Round the foot of a mobile robot runs a wall that joins its floor plate, bumper and sensors. Heights are from the ground, angles from the front. The floor plate has a radius of 215.8 and its top at 28. At the three wheels, at 60°, 180° and 300°, its edge is cut away over a width of 108 mm, and the wall stands free. A rubber bumper, 18 mm high, is glued outside from height 15, and its 2 mm lead comes in at 10°. Nine distance sensors look out every 40° from 0°, their fronts at radius 215; each has two 6 mm lenses, 8 mm above and below height 53. Three flat sills are welded on top at height 80. The zone round 180°, below a wheel cover, is seen least. In a collision the wall takes up to 10 J through the bumper. One per robot, 20 robots a year.

A strip of 2 mm 304, cut flat with all its openings and then rolled, gives a clean round wall without a forming tool. Stainless needs no paint where shoes and walls scrape it. The outer radius is 218, which leaves 0.2 mm round the floor plate for the weld and 1 mm in front of the sensors.

It is 65 mm high, from the bumper's lower edge to the sills. The nine windows are 9 × 26 mm. They clear both lenses, which span 22 mm, and leave most of the wall standing.

The lead's 3 mm hole is centred at height 30.5: just above the floor plate, yet still behind the bumper. The strip stops 0.1° short of a full turn, and the gap is welded. That seam lies at 180°, between two windows and under the wheel cover. The floor plate doesn't back it there, so the weld must go through the full 2 mm.

At the wheels the wall as drawn can't be trusted with the 10 J. To take them within its 7 mm, the bumper must push with at least 2 × 10 J / 7 mm = 2.9 kN. Over the free 108 mm the wall, counted as a straight strip held at both ends, gives way at 8 × 215 MPa × (65 × 2² / 4) / 108 = 1.0 kN. Its curve helps, but the push comes in low, where not the full height bears, so a dent toward the wheel must be expected. Each of the three gaps needs a 304 bar, 10 mm high and 8 mm thick, rolled to the wall and welded inside it, right under the floor plate and lapping it by 20 mm at each end. Bar and wall together are 10 mm thick and bear 8 × 215 MPa × (10 × 10² / 4) / 108 = 4.0 kN; the bar clears the wheel by 2 mm. A trial knock of 10 J at a wheel must then show that the wall holds.

The model, in build123d:

```python
"""Chassis ring. Rolled, with its seam under the rear cover.
+x is the robot's front; z = 0 is the ring's lower edge, 15 mm above the ground."""

import math
from build123d import *

BUMPER_HOLE = 3
BUMPER_LEAD = (10, 30.5)
RING_R, RING_T, RING_Z, RING_TOP, RING_ANGLE = 218, 2, 15, 80, 359.9
RANGERS = 9
RANGER_Z = 53
WINDOW_W, WINDOW_H = 9, 26
HIGH = (Align.CENTER, Align.CENTER, Align.MAX)


def polar(radius, angle):
    return radius * math.cos(math.radians(angle)), radius * math.sin(math.radians(angle))


def front(x, side=1):
    """A face at x that looks along side * x, with places (y, side * z)."""
    return Plane((x, 0, 0), x_dir=(0, 1, 0), z_dir=(side, 0, 0))


def drill(face, points, d, depth):
    with Locations(face), Locations(*points):
        Cylinder(d / 2, depth, align=HIGH, mode=Mode.SUBTRACT)


def sector(inner, outer, angle):
    """A ring's part, symmetric about x."""
    at = lambda r, a: Vector(*polar(r, a * angle / 2))
    return Face(Wire([Edge.make_three_point_arc(at(outer, -1), at(outer, 0), at(outer, 1)), Edge.make_line(at(outer, 1), at(inner, 1)),
                      Edge.make_three_point_arc(at(inner, 1), at(inner, 0), at(inner, -1)), Edge.make_line(at(inner, -1), at(outer, -1))]))


with BuildPart() as part:
    extrude(sector(RING_R - RING_T, RING_R, RING_ANGLE), RING_TOP - RING_Z)
    with Locations((0, 0, RANGER_Z - RING_Z)), PolarLocations(RING_R, RANGERS):
        Box(10, WINDOW_W, WINDOW_H, mode=Mode.SUBTRACT)
    drill(Plane(Rot(0, 0, BUMPER_LEAD[0]) * front(RING_R + 1).location), [(0, BUMPER_LEAD[1] - RING_Z)], BUMPER_HOLE, 5)

result = part.part
```
